Two upright leaf springs carry the shaking deck of a parts feeder. Each leaf is 32 mm wide and 0.5 mm thick, and each of its ends is pressed onto a flat seat by one of these bars.

The bar holds the last 9 mm of the leaf. The 22 mm between the two held ends must bend freely, so the bar's inner edge sets the spring's length. It may not pass the leaf's end, because other parts are close there.

Two M3×10 cap screws, 18 mm apart and 4 mm from the leaf's end, go through bar and leaf into threads 7.5 mm deep.

The leaf works at 50 Hz. At the end of its travel it pushes with 44 N, which at half its free length gives 44 × 11, or about 480 N·mm, at the bar's inner edge. No lubricant is allowed.

Four per feeder make 2,000 a year.

Stock flat bar, 9 × 3 mm in mild steel, already has the width that the leaf's held end needs. It is sawn to 32 mm, drilled and zinc plated.

- Thickness: with 3 mm of bar and 0.5 mm of leaf, the M3×10 screws reach 6.5 mm into their threads. A 2 mm bar would let them run to the end of the 7.5 mm thread.
- Stiffness: the leaf's moment and its push together press on the inner edge with 480/9 + 44 = 97 N. Between screws 18 mm apart that bends the bar by less than 0.002 mm, so the leaf's free length stays the same across its width.
- Screws: about the bar's outer edge, the leaf's push adds 44 × 9, or about 400 N·mm, to its moment. Holding the bar against tipping there, with the screws 4 mm away, takes 880/4 = 220 N, or 110 N on each screw.
- The 3.4 mm holes are 5 mm from the inner edge and 4 mm from the outer. Fitted the wrong way round, the bar would lengthen the spring by 1 mm.

CAD program (build123d, mm):

```python
"""Clamp bar. Its origin is the middle of the leaf that it clamps."""

from build123d import *

CLEAR = {3: 3.4, 4: 4.5, 6: 6.6}  # clearance holes by thread
LEAF_L = 40
LEAF_W = 32
LEAF_FREE = 22
LEAF_HOLES = (32, 18)
BAR_T = 3
CLAMP_W = (LEAF_L - LEAF_FREE) / 2
ON = (Align.CENTER, Align.CENTER, Align.MIN)

with BuildPart() as bar:
    with Locations(((LEAF_FREE + CLAMP_W) / 2, 0)):
        Box(CLAMP_W, LEAF_W, BAR_T, align=ON)
    with Locations((LEAF_HOLES[0] / 2, 0)), GridLocations(0, LEAF_HOLES[1], 1, 2):
        Hole(CLEAR[3] / 2)

result = bar.part
```
